- Carries two water tanks above the chamber of a benchtop steriliser, and backs the seam between top cover and side panels, 9 mm below the deck's underside.
- Datum: chamber centre x = 0, cabinet front y = 0, deck underside z = 0.
- Side panels' inner faces: x = −173 and 300. Back panel's inner face: y = 589; its side flanges reach forward to y = 580. Front corner posts reach back to y = 50.
- Rests on the vessel's front plate (M4 screws at x ±25, y 16) and on a partition (4.2 mm screws at x 172, y 90 and 310). Back panel screws, 4.2 mm tapping: x −150, −10, 150, z −11.
- Tanks: 148 × 478 mm, centred at x −85 and 75, y 335; 3 kg of water each. Screws from below at y 135 and 510.
- Tank fittings pass down at y 545 (−40, 0, 40 from each tank's centre) and y 430 (centre); nuts up to 18.5 mm across corners.
- Warm, sometimes damp. 3,000 a year.

The deck is a wide, lightly loaded plate with two heavy spots, so folded edges do more than thickness. I use 1.2 mm galvanised sheet, laser-cut and folded; the zinc copes with damp.

Flanges 22 mm deep turn down at both sides and the back. The side flanges cover the seam 9 mm below the deck and stiffen the long edges. They run from y = 52 to 578, which clears the front posts and the back panel's side flanges by 2 mm each. The two ends differ because the back panel's side flanges begin only at y = 580: if the deck's stopped as far from the back as they do from the front, at y = 538, 42 mm of seam on each side would have nothing behind it. The rear flange takes the three back-panel screws in 3.2 mm pilot holes. The front edge stays flat; the vessel's plate supports its middle at y = 16.

Screws that pass through have 4.8 mm holes. Each of the eight tank fittings gets a 24 mm hole, so an 18.5 mm nut can pass and be turned from below while the tank's floor rests on the deck around it.

The part in build123d (millimetres):

```python
"""Tank deck."""

from build123d import *

LEFT = -174
RIGHT = 301
DEPTH = 590
SKIN = 1
SHELF_T = 1.2
INSIDE = (LEFT + SKIN, RIGHT - SKIN)
FLANGE, POST, BACK_FLANGE = 22, 50, 10  # depth of the deck's folded edges, reach of the front corner posts and of the back panel's side flanges
SHELF_Z = 396
PARTITION_X = 158
PILOT, CLEAR = 3.2, 4.8  # holes for the 4.2 tapping screws
SHELL_Y = (6, 400)
HEADER_T = 20
HEADER_TOP_X = 25
HEADER_Y = SHELL_Y[0] + HEADER_T / 2
TANKS_X, TANK_Y = (-85, 75), 335  # clean and waste
SPIGOTS, FLOAT_AT, TANK_SCREWS = [(x, 210) for x in (-40, 0, 40)], (0, 95), [(0, -200), (0, 175)]
UP = (0, 0, 1)
DOWN = (0, 0, -1)
AFT = (0, 1, 0)
CUT = Mode.SUBTRACT


def seat(point, way, x_dir=None):
    """The place of a piece whose z points along way."""
    return Plane(point, x_dir=x_dir, z_dir=way).location


SHELF_AT = Pos(0, 0, SHELF_Z)
TANKS_AT = [Pos(x, TANK_Y, SHELF_Z + SHELF_T) for x in TANKS_X]
SHELF_SCREWS = [seat((x, DEPTH, SHELF_Z - 11), AFT) for x in (-150, -10, 150)]
PARTITION_TOPS = [seat((PARTITION_X + 14, y, SHELF_Z + SHELF_T), UP) for y in (90, 310)]
TANK_FIXINGS = [tank * seat((x, y, -SHELF_T), DOWN) for tank in TANKS_AT for x, y in TANK_SCREWS]
HEADER_TOPS = [seat((x, HEADER_Y, SHELF_Z + SHELF_T), UP) for x in (-HEADER_TOP_X, HEADER_TOP_X)]


def rod(d, start, end, mode=Mode.ADD):
    """A round along z."""
    with Locations((0, 0, (start + end) / 2)):
        Cylinder(d / 2, abs(end - start), mode=mode)


def drill(place, seats, d, depth=5):
    """Holes in the piece that stands at place, under each of the seats."""
    with Locations(*[place.inverse() * s for s in seats]):
        rod(d, -depth, depth, CUT)


def pan(xs, ys, t, flanges):
    """Folded sheet, outside xs by ys, inside radius t. A flange: edge, height (minus: downward), from, to."""
    edges = {"x0": xs[0], "x1": xs[1], "y0": ys[0], "y1": ys[1]}
    inward = {edge: 1 if edge[1] == "0" else -1 for edge in edges}
    x0, x1, y0, y1 = [v + inward[edge] * 2 * t * any(f[0] == edge for f in flanges) for edge, v in edges.items()]
    with BuildPart() as sheet:
        with Locations((x0, y0)):
            Box(x1 - x0, y1 - y0, t, align=Align.MIN)
        for edge, height, start, end in flanges:
            out, rise = -inward[edge], 1 if height > 0 else -1
            with BuildSketch(Plane.XZ.offset(-end) if edge[0] == "x" else Plane.YZ.offset(start)):
                with Locations((edges[edge] - out * 2 * t, t / 2 + rise * 1.5 * t)):
                    Circle(2 * t)
                    Circle(t, mode=CUT)
                    with Locations((out * t, -rise * t)):
                        Rectangle(2 * t, 2 * t, mode=Mode.INTERSECT)
                    with Locations((out * 1.5 * t, height / 2 - rise * t)):
                        Rectangle(t, abs(height) - 2 * t)
            extrude(amount=end - start)
    return sheet.part


with BuildPart() as shelf:
    add(pan(INSIDE, (3, DEPTH - SKIN), SHELF_T, [(e, -FLANGE, POST + 2, DEPTH - BACK_FLANGE - 2) for e in ("x0", "x1")]
            + [("y1", -FLANGE, INSIDE[0] + 2 * SHELF_T, INSIDE[1] - 2 * SHELF_T)]))
    drill(SHELF_AT, SHELF_SCREWS, PILOT)
    drill(SHELF_AT, HEADER_TOPS + PARTITION_TOPS + TANK_FIXINGS, CLEAR)
    drill(SHELF_AT, [tank * Pos(p) for tank in TANKS_AT for p in SPIGOTS + [FLOAT_AT]], 24)

result = shelf.part
```
